- Closes a wing servo from below, over its motor's tail and control board, and lets the lead out.
- Axes: x from mid-length toward the output; z up from the lowest point allowed, mm.
- Frame: seam at z 6, 23.5 x 8, corners R1. Its pilot, at x 10 to 11.1 and up to 4.5 wide, enters 0.7.
- Motor: 7 dia at x -7.2, tail at z 0.45.
- Board: x -3.4 to 11.05, 6.9 wide, underside at z 4.4, needs support. Components hang up to 1.1 below it, and reach its long edges between x 1.5 and 7.1.
- Lead: ribbon 2.4 x 0.8, in a rubber grommet that needs an opening at x -0.7 to 1.7, 4.0 wide. The ribbon must turn toward +x without leaving the servo's outline, and may be pulled.
- Screws: M1.2 from above at (±10.75, ±3), tips at z 3.4. They hold the servo together.
- 10,000 a year, glued in a dry wing.

The motor needs the full depth but the board doesn't, so the sole has two levels. It is deep under the motor, climbs at 35° and runs 2.7 higher under most of the board. The lead leaves through that ramp and lies below the shallow half, inside the outline.

Walls of 0.45 at the sides and 0.6 at the ends are milled in 6061-T6 and clear anodised. Under the motor the floor is 0.35, with 0.1 free below its tail; under the board it is 0.5.

Ledges 0.35 wide carry the board at z 4.4. They stop between x 1.5 and 7.1, where bare pads would come close to metal. The gap runs from x 0.2 to 8.4, so that it has its full width from 1.5 to 7.1. If it were only as long as that, its R1.3 corners would leave ledge under the board's long edges up to x 2.3 and again from x 6.3, 0.8 too far at each end, and parts there would land on it. A channel with its floor at z 1 leads to the window, and leaves a step there for the grommet's heel.

The screws form their thread in 1.05 holes, which makes no chips and locks them. They engage 2.6, just over two diameters. The holes are 3.4 deep and run out through the shallow end.

The model, in build123d:

```python
"""Bottom cover."""

import math
from collections import namedtuple
from build123d import *

case_l, case_w, corner_r = 23.5, 8, 1
bottom_h = 6
fine_break = 0.1
step_h, ramp_x, ramp_angle, ramp_r, heel_r = 2.7, -1.5, 35, 6, 1.5
x_output = 5.9
wall, end_wall, floor, well_floor = 0.45, 0.6, 0.5, 0.35
room_l, room_w = case_l - 2 * end_wall, case_w - 2 * wall
lower_bevel = 2.4
rough_r, fine_r = 1.3, 0.8  # inside corners
half_lead_in = 0.15
screw_x, screw_y = case_l / 2 - corner_r, case_w / 2 - corner_r
screw_spots = [(i * screw_x, j * screw_y) for i in (-1, 1) for j in (-1, 1)]
screw_core_d = 1.05  # the screws form their own thread, which also locks them
screw_drill_depth = 3.4  # runs out through the shallow end
Gear = namedtuple("Gear", "module pressure_angle teeth shift thinning addendum", defaults=[0, 1])
motor_gear, first_wheel = Gear(0.15, 20, 13, 0.35), Gear(0.15, 20, 44, -0.35, 0.03)
first_pinion, second_wheel = Gear(0.15, 20, 11, 0.5, addendum=0.9), Gear(0.15, 20, 45, -0.5, 0.03)
fourth_pinion, output_wheel = Gear(0.25, 25, 11, 0.25), Gear(0.25, 25, 26, -0.25, 0.025, addendum=0.95)
x_pin_b = x_output - output_wheel.module * (fourth_pinion.teeth + output_wheel.teeth) / 2
x_pin_a = x_pin_b - second_wheel.module * (first_pinion.teeth + second_wheel.teeth) / 2
x_motor = x_pin_a - first_wheel.module * (motor_gear.teeth + first_wheel.teeth) / 2
z_board = 4.4
board_ledge = 0.35
ledge_gap_x0, ledge_gap_x1 = 0.2, 8.4  # the round corners lie beyond the parts at the board's edges, which reach from 1.5 to 7.1
z_shelf = step_h + floor
well_x, channel_z = -1.9, 1
window_x0, window_x1, window_w = -0.7, 1.7, 4
NEAR = 0.01
DOWN = (Align.CENTER, Align.CENTER, Align.MAX)


def case_plan():
    with BuildSketch(mode=Mode.PRIVATE) as plan:
        RectangleRounded(case_l, case_w, corner_r)
    return plan.sketch


def room_plan(bevel, radius, x0=-case_l, x1=case_l, inset=0):
    """The case's eight-sided room between x0 and x1, smaller all round by inset, with round corners."""
    with BuildSketch(mode=Mode.PRIVATE) as plan:
        Rectangle(room_l - 2 * inset, room_w - 2 * inset)
        chamfer(plan.vertices(), bevel - inset * (2 - math.sqrt(2)))
        with Locations(((x0 + x1) / 2, 0)):
            Rectangle(x1 - x0, 2 * case_w, mode=Mode.INTERSECT)
        fillet(plan.vertices(), radius)
    return plan.sketch


def sole_profile():
    """The bottom cover seen from the side: deep under the motor, shallow under the output."""
    crest_x = ramp_x + step_h / math.tan(math.radians(ramp_angle))
    with BuildSketch(mode=Mode.PRIVATE) as side:
        Polygon((-case_l, 0), (ramp_x, 0), (crest_x, step_h), (case_l, step_h), (case_l, bottom_h), (-case_l, bottom_h), align=None)
        fillet(side.vertices().sort_by_distance((crest_x, step_h))[0], ramp_r)
        fillet(side.vertices().sort_by_distance((ramp_x, 0))[0], heel_r)
    return side.sketch


def slot_plan(x0, x1, width, radius=fine_r):
    with BuildSketch(mode=Mode.PRIVATE) as plan:
        with Locations(((x0 + x1) / 2, 0)):
            RectangleRounded(x1 - x0, width, radius)
    return plan.sketch


def channel_plan():
    """The lead's way from the motor well to its window in the ramp."""
    return slot_plan(well_x - 2 * fine_r, window_x1, window_w)


def window_plan():
    return slot_plan(window_x0, window_x1, window_w)


def bottom_pockets():
    """The bottom cover's rooms and their floors: for the board, for the parts under it, for those at its edges, for the motor's tail."""
    return [
        (room_plan(lower_bevel, rough_r), z_board),
        (room_plan(lower_bevel, rough_r, x0=x_motor, inset=board_ledge), z_shelf),
        (slot_plan(ledge_gap_x0, ledge_gap_x1, room_w, rough_r), z_shelf),
        (room_plan(lower_bevel, rough_r, x1=well_x), well_floor),
    ]


def drilled(d, depth):
    """A blind hole downward from the origin, with the drill's point."""
    with BuildPart(mode=Mode.PRIVATE) as hole:
        with BuildSketch(Plane.XZ):
            Polygon((0, 0), (0, -depth - d / 2 / math.tan(math.radians(59))), (d / 2, -depth), (d / 2, 0), align=None)
        revolve(axis=Axis.Z)
    return hole.part


with BuildPart() as cover:
    extrude(case_plan(), bottom_h)
    with BuildSketch(Plane.XZ):
        add(sole_profile())
    extrude(amount=case_w, both=True, mode=Mode.INTERSECT)
    sole = [f for f in cover.faces() if f.normal_at().Z < -NEAR]
    chamfer([e for f in sole for e in f.edges() if e.bounding_box().size.Y < case_w - NEAR], fine_break)
    for plan, z in bottom_pockets():
        with BuildSketch(Plane.XY.offset(z)):
            add(plan)
        extrude(amount=bottom_h, mode=Mode.SUBTRACT)
    chamfer(cover.faces().sort_by(Axis.Z)[-1].inner_wires()[0].edges(), half_lead_in)
    with BuildSketch(Plane.XY.offset(channel_z)):  # the lead's channel
        add(channel_plan())
    extrude(amount=bottom_h, mode=Mode.SUBTRACT)
    extrude(window_plan(), bottom_h, mode=Mode.SUBTRACT)  # the lead's window
    with Locations(*[(x, y, bottom_h) for x, y in screw_spots]):
        add(drilled(screw_core_d, screw_drill_depth), mode=Mode.SUBTRACT)
        Cone(screw_core_d / 2, screw_core_d / 2 + fine_break, fine_break, align=DOWN, mode=Mode.SUBTRACT)

result = cover.part
```
